- A glass lamp sphere is bonded in a plastic cup. This part must keep it there if the bond fails.
- Datum: the cup's flat face, on the sphere's axis.
- Sphere: 170 mm across, centred 28 mm below the face, so it stands out through it. Nothing hard may press on the glass in normal use.
- Cup face: 202 mm round, with two lugs 60 mm wide that reach 124 mm each way.
- Pilot holes for 4.8 mm tapping screws: x = −18, 0 and 18 at y = ±108.
- Load: 68 N outward.
- It sits in sea water and must not hide the light. Six are needed a year.

The keeper has to be thin, stiff and bare in sea water, so it is a flat blank laser-cut from 3 mm 316 stainless.

At the cup's face the sphere is 160.5 mm across. The ring's opening is 162.5 mm, which leaves 1 mm all round and keeps steel off the glass. The sphere's full 170 mm can't pass. If the bond lets go, it rises about 3 mm and stops.

The outline is a 188 mm disc with two ears, 60 mm wide and 244 mm over their ends. It stays inside the cup's face, so no steel edge overhangs. The narrowest part of the ring is nearly 13 mm wide. Six 5.5 mm holes share the 68 N at about 11 N a screw.

The model, in CadQuery:

```python
"""Flasher ring. A keeper that stands clear of the glass."""

from math import sqrt
import cadquery as cq

FLASHER_R = 85
FLASHER_SUNK = 18
FLASHER_SCREWS = [(x, y) for x in (-18, 0, 18) for y in (-108, 108)]

strap = (
    cq.Workplane("XY")
    .box(60, 244, 3, centered=(True, True, False))
    .edges("|Z")
    .fillet(12)
)

result = (
    cq.Workplane("XY")
    .circle(FLASHER_R + 9)
    .extrude(3)
    .union(strap)
    .faces(">Z")
    .workplane(origin=(0, 0, 0))
    .hole(2 * sqrt(FLASHER_R ** 2 - (FLASHER_SUNK + 10) ** 2) + 2)
    .pushPoints(FLASHER_SCREWS)
    .hole(5.5)
)
```
